Design the cap over the moving end of a vacuum switch. It seals to a ceramic tube and carries the bellows through which the switch moves.

The datum is its sealing face on the ceramic. The tube is 46 mm outside with a 39 mm bore, and its end is flat from 39.6 to 45.4 mm. Jig posts on a 46.5 mm circle centre the stack for brazing. A steel collar, 25.5 mm across, sits on the outside of the cap, 7 mm from the datum; its 21.3 mm spigot passes through and into the bellows. The bellows, 29.5 mm outside and 21.5 mm inside, stands on the inner side. A getter strip, 40 x 3 x 0.3 mm, must lie flat against a wall, away from the arc.

Loads are air at 1 bar and up to 50 N from the bellows. The ceramic must survive cooling from the furnace. Yearly need: 60,000.

The cap is brazed straight to the ceramic, so its expansion must be close to alumina's. That calls for Kovar, here 0.7 mm thick.

It is a flanged cup, 39 mm across and 7 mm high. The flange is 46.5 mm, the size of the jig circle, and its sealing side is flat from 40.4 mm outward, which covers most of the ceramic's end.

The floor has a 21.5 mm hole. The collar's spigot fits it with 0.2 mm of play, and the bellows, with the same bore, stands on the floor round it.

The corner radius is 2.5 mm and the root at the flange 0.7 mm. Between these curves the inner wall is straight for 3.1 mm, just enough for the 3 mm getter strip to lie flat.

With one wall thickness and round corners, the cap is drawn from sheet, restruck to flatten the flange, pierced and trimmed.

The part in CadQuery (millimetres):

```python
"""End cap."""

import cadquery as cq

CAP_D, CAP_FLANGE_D, CAP_H, CAP_T, CAP_R, CAP_ROOT_R = 39, 46.5, 7, 0.7, 2.5, 0.7
BELLOWS_BORE = 21.5

bore_r, cap_r, flange_r = BELLOWS_BORE / 2, CAP_D / 2, CAP_FLANGE_D / 2
flange = CAP_H - CAP_T

# Half section of the wall, with its floor on z = 0
cap = (
    cq.Workplane("XZ")
    .moveTo(bore_r, 0)
    # outside
    .lineTo(cap_r - CAP_R, 0)
    .tangentArcPoint((cap_r, CAP_R), relative=False)
    .lineTo(cap_r, flange - CAP_ROOT_R)
    .tangentArcPoint((cap_r + CAP_ROOT_R, flange), relative=False)
    .lineTo(flange_r, flange)
    .lineTo(flange_r, CAP_H)
    # inside
    .lineTo(cap_r + CAP_ROOT_R, CAP_H)
    .tangentArcPoint((cap_r - CAP_T, flange - CAP_ROOT_R), relative=False)
    .lineTo(cap_r - CAP_T, CAP_R)
    .tangentArcPoint((cap_r - CAP_R, CAP_T), relative=False)
    .lineTo(bore_r, CAP_T)
    .close()
    .revolve(360, (0, 0, 0), (0, 1, 0))
)

result = cap
```
